- One of six coils in a linear motor, two in series per phase.
- Sits on an insulating sleeve, 5.9 × 36.9 outside with 1.3 corner radii and 24 high, which covers an iron tooth from its free end to the yoke.
- Neighbouring teeth stand at a pitch of 16. Cast resin of at least 2 mm is needed between coils, at the tooth's free end, under the yoke and at the casting's sides. The pocket round the casting is 50 wide.
- Current: 1.6 A continuous, 3 A peak. At least 260 ampere-turns are wanted at 1.6 A, for no more than 5 W.
- Must slide onto the tooth ready wound, together with the sleeve, on which it is wound.
- Yearly need: 2,400.

A pitch of 16 less 2 of resin allows 14 across the coil. Around the sleeve that leaves a winding 4.05 thick. The height is 24 − 2 − 2 = 20. Outside, the coil measures 14 × 45, so 2 mm of resin each side fits the pocket.

The 4.05 × 20 window takes 180 turns of 0.6 enamelled wire in six layers of 30. Copper fills 180 × 0.283/81 = 63 % of it, which layer winding can reach.

At 1.6 A this gives 288 ampere-turns. A mean turn is 96 long, so the coil has about 1.07 Ω cold and loses 2.7 W, or some 3.6 W when hot.

The corners follow the sleeve's radius and grow with the build to 5.35.

The model, in build123d:

```python
"""Coil."""

from build123d import *

POLE = 12
STACK = 35
TOOTH_PITCH = POLE * 4 / 3
TOOTH_W = 5
SLEEVE_T, COIL_H, RESIN, CUT_PLAY = 0.3, 20, 2, 0.3
EYE_R = 1
EYE_W, EYE_L = TOOTH_W + CUT_PLAY, STACK + CUT_PLAY + EYE_R
COIL_BUILD = (TOOTH_PITCH - RESIN - EYE_W) / 2 - SLEEVE_T


def eye(build=0):
    """The winding mandrel, with so much wound on it."""
    return EYE_W + 2 * build, EYE_L + 2 * build, EYE_R + build


with BuildPart() as coil:
    with BuildSketch():
        RectangleRounded(*eye(SLEEVE_T + COIL_BUILD))
        RectangleRounded(*eye(SLEEVE_T), mode=Mode.SUBTRACT)
    extrude(amount=COIL_H)

result = coil.part
```
